- A bar that ties the front and rear sides of a conveyor and its camera hood together.
- It fits squarely between two parallel faces 920 mm apart. The same gap occurs 12 times in each machine: four times under the belt's bed, three times between legs and five times in the hood.
- The neighbours at both ends are 40 mm wide T-slot profiles. At ten of the places an M8 bolt comes through each on the bar's centre line and reaches 21 mm past the joint; at two in the hood, corner brackets join the bar instead.
- Sheets and brackets are screwed to its sides at places that may change on site.
- Worst load: 100 N of bed and belt plus 500 N from a person leaning on its middle.
- Dry workshop with paper dust.
- 480 a year.

Twelve equal gaps call for one bar that fits them all. I saw it to 920 mm from anodised 40 x 40 mm T-slot profile in 6063-T6. Its slots take a nut anywhere along all four sides, so no side holes are needed and sheets can be moved on site.

The profile's core is extruded at 6.8 mm, the tapping size for M8. Each end therefore only needs a tap, run 28 mm deep for the 21 mm of bolt that arrives. The two bars on brackets leave their threads unused.

With all 600 N at the middle, the moment is 600 x 920 / 4 = 138 N m. On a section modulus of about 5,700 mm³ that is 24 MPa, and the bar sinks 1.2 mm, both harmless here. The cut ends stay bare and are deburred by hand.

CAD program (OpenSCAD, mm):

```openscad
// Cross member.

$fn = 96;
eps = 0.01;

PROFILE = 40;
HALF = PROFILE / 2;
SLOT_MOUTH = 8.2;
SLOT_LIP = 4.3;
SLOT_WIDTH = 20;
SLOT_WALL = 8.3;
SLOT_DEPTH = 11;
SLOT_FLOOR = 14.6;
CORNER_R = 3;
CORNER_BORE = 6;
CORNER_BORE_AT = 15;
THREAD = 8;  // M8, plain at its major diameter
TAP_DRILL = 6.8;
CORE_THREAD = 28;
DEPTH = 1000;
INNER = DEPTH - 2 * PROFILE;

module slot() {
    // half width, depth below the face
    side = [
        [SLOT_MOUTH / 2, -eps],
        [SLOT_MOUTH / 2, SLOT_LIP],
        [SLOT_WIDTH / 2, SLOT_LIP],
        [SLOT_WIDTH / 2, SLOT_WALL],
        [SLOT_FLOOR / 2, SLOT_DEPTH]
    ];
    polygon(concat(
        [for (p = side) [HALF - p[1], p[0]]],
        [for (i = [len(side) - 1 : -1 : 0]) [HALF - side[i][1], -side[i][0]]]
    ));
}

module profile_section() {
    difference() {
        offset(r = CORNER_R)
            square(PROFILE - 2 * CORNER_R, center = true);
        circle(d = TAP_DRILL);
        for (angle = [0, 90, 180, 270])
            rotate(angle) slot();
        for (x = [-1, 1], y = [-1, 1])
            translate([x * CORNER_BORE_AT, y * CORNER_BORE_AT])
                circle(d = CORNER_BORE);
    }
}

difference() {
    linear_extrude(height = INNER) profile_section();

    // tapped ends
    for (z = [-eps, INNER - CORE_THREAD])
        translate([0, 0, z])
            cylinder(d = THREAD, h = CORE_THREAD + eps);
}
```
